A breaker trips when this lever is let go: it turns 21° and takes the top of the contact toggle with it. It turns on a 6 mm pin, our datum. Positions are in mm toward the load end, then up.

- Latch: a steel sill, 25 up. Its near face is at 94.5. The lever's end presses up under it with an estimated 43 N at ON, and 80 N just before the contacts snap shut. It should overlap the sill by 0.8.
- A guide slot 3.2 wide, at 70.
- Toggle links hang on a 5 mm rivet at 4, 38.
- The toggle's knee, an eye of 5 radius at 11, 13, stops against the lever's edge.
- A fixed 4 mm pin at 3.8, 8.5 must stay clear throughout the turn.
- Reset: with the handle at OFF, its 4 mm pin is at 22.3, 51.8 and pushes toward the load end.
- A steel floor 10 below the datum stops the released lever.

The latch must slide freely for years without service. 60,000 are needed annually.

All these contacts lie in one plane, so the lever is a flat 2.5 mm steel blank that runs in the 3.2 mm guide slot.

The latch face is 2.5 × 0.8 = 2 mm², so 43 N presses on it with about 22 MPa, and it slides at every trip. I case-harden the blank to 55 HRC, grind that face smooth and nickel plate the lever so that it slides.

- **Tail:** long, so a small latch force holds the toggle. It is weakest where its underside turns down, 80 mm from the latch and 9.8 mm deep: 80 × 80 / (2.5 × 9.8² / 6) = 160 MPa.
- **Horn:** it rises in front of the handle's pin, leaning 24°. A push just beyond OFF brings the tail down under the latch.
- **Edge below the rivet:** straight, 6 mm from the pivot, where the knee's eye rests.
- **Notch:** it clears the fixed pin and leaves 2.9 mm of steel beside the pivot hole.
- **Heel:** its underside is cut at 21°, so it lands flat on the floor.

The part in build123d (millimetres):

```python
"""Cradle. Its tail presses up under the latch's sill; released, its heel lands on the steel floor.

Drawn finished: a stock above 0 leaves that much on the latch face for grinding.
The origin is 45 toward the load end from the datum pin and 11 above it; X runs away from the load end, Y up.
"""

from build123d import *

T = 1.5  # thickness of the latch's plate
PIN_D = 4
SHOULDER_D = 5
CU = 3
FLOOR = CU
PIVOT_Y = 64
PIVOT_Z = 26
CRANK, KNEE, HIP, CRADLE_AT, HANDLE_AT = Vector(30, -15), Vector(34, 2), Vector(41, 27), Vector(45, -11), Vector(26.5, 5)
THROW = 33
FALL = 21
KICKER_AT = Vector(41.2, -2.5)
RESET_AT, HORN_LEAN = HANDLE_AT + Vector(0, 36).rotate(Axis.Z, -27), 24  # this pin of the handle meets the cradle's horn
FRAME_T = 2
CRADLE_T = 2.5
CRADLE_PIN_D = 6
EYE_R = 5
HUB_R = 6.5
TRIP_Y = 13
SILL = 14
BITE = 0.8
stock = 0

tip, back = TRIP_Y + T - BITE - PIVOT_Y, KNEE.X + EYE_R  # the knee stops on this back edge
reset = HANDLE_AT + (RESET_AT - HANDLE_AT).rotate(Axis.Z, THROW)
horn = [reset + Vector(y - PIN_D / 2, z).rotate(Axis.Z, -HORN_LEAN) for y, z in ((0, -14), (0, 4), (-5, 4), (-8, -20))]
heel = [CRADLE_AT + Vector(y, z + FLOOR + FRAME_T - PIVOT_Z - CRADLE_AT.Y).rotate(Axis.Z, FALL) for y, z in ((12, 0), (21, 0), (21, 6))]
notch = [(back, KICKER_AT.Y + 2.5), KICKER_AT + (3, 2.5), KICKER_AT + (3, -2), (back, KICKER_AT.Y - 5)]  # clears the kicker pin
with BuildPart() as cradle:
    with BuildSketch():
        Polygon((tip, SILL + stock), (tip, SILL - 1), (tip + 4, SILL - 6), (CRANK.X, 19), (back, 10), *notch, (back, CRADLE_AT.Y - HUB_R), *heel,
                CRADLE_AT + (15, 10), HIP + (HUB_R, HUB_R), HIP + (-4, HUB_R), (HIP.X - 10, horn[0].Y), *horn, (tip + 7, SILL + stock), align=None)
        fillet([v for v in vertices() if v.X > tip + 1], 2)
        for at, d in ((HIP, SHOULDER_D), (CRADLE_AT, CRADLE_PIN_D)):
            with Locations(at):
                Circle(d / 2 + 0.08, mode=Mode.SUBTRACT)
    extrude(amount=CRADLE_T / 2, both=True)

result = cradle.part
```
